The slide that carries a conveyor's tail bearing needs a straight track on the outside of each end plate, 600 a year. The end plate is flat for 292.6 mm between two bends and has two 11 mm holes 258 mm apart on a level line, the first 16 mm from its bend; the slide's lower edge runs 16 mm above that line, and over its whole travel the slide covers from 6.5 to 276.5 mm past the first hole. The slide is 9.5 mm thick and runs 0.8 mm off the plate, a retaining bar bolted over the track must not pinch it, and half of a 90 kg tote on the pulley, 441 N, presses down through it.

This piece is both track and distance piece. Its upper edge carries the slide, and its thickness holds the retaining bar away from the end plate. At 12.7 mm it leaves 2.4 mm between slide and bar, so tightening the bolts can't clamp the slide.

The strip is 32 mm high with its two 11 mm holes on the middle line, which puts the upper edge at the required 16 mm. Both edges are alike, so it can't be fitted wrongly. At 286 mm long it ends 2 mm before the nearer bend and lies flat on the plate; at full travel the slide overhangs the other end by only 4.5 mm.

If the load stood midway between the bolts, it would make 441 × 258 / 4 = 28 N m, or 13 MPa in the 12.7 × 32 mm section. S235 plate is ample, and the laser cuts outline and holes in one pass. The corners have a 2 mm radius.

The part in OpenSCAD (millimetres):

```openscad
// Guide spacer. The slide plate rides on its upper edge.
// GUIDE_Y (the strip's ends) and GUIDE_BOLTS are places along the whole conveyor; only their differences count here.
// The origin is midway between the two holes, on the face that lies on the end plate; x runs along the track and y up.

$fn = 96;

HOLE_M10 = 11;
GUIDE_Y = [3056, 3342];
GUIDE_BOLTS = [3070, 3328];
SPACER_T = 12.7;
SPACER_H = 32;
corner_r = 2;
eps = 0.01;

length = GUIDE_Y[1] - GUIDE_Y[0];
bolt_pitch = GUIDE_BOLTS[1] - GUIDE_BOLTS[0];

module rounded_rectangle(size, r) {
    offset(r = r)
        square([size[0] - 2 * r, size[1] - 2 * r], center = true);
}

difference() {
    linear_extrude(height = SPACER_T)
        rounded_rectangle([length, SPACER_H], corner_r);

    for (x = [-bolt_pitch / 2, bolt_pitch / 2])
        translate([x, 0, -eps])
            cylinder(d = HOLE_M10, h = SPACER_T + 2 * eps);
}
```
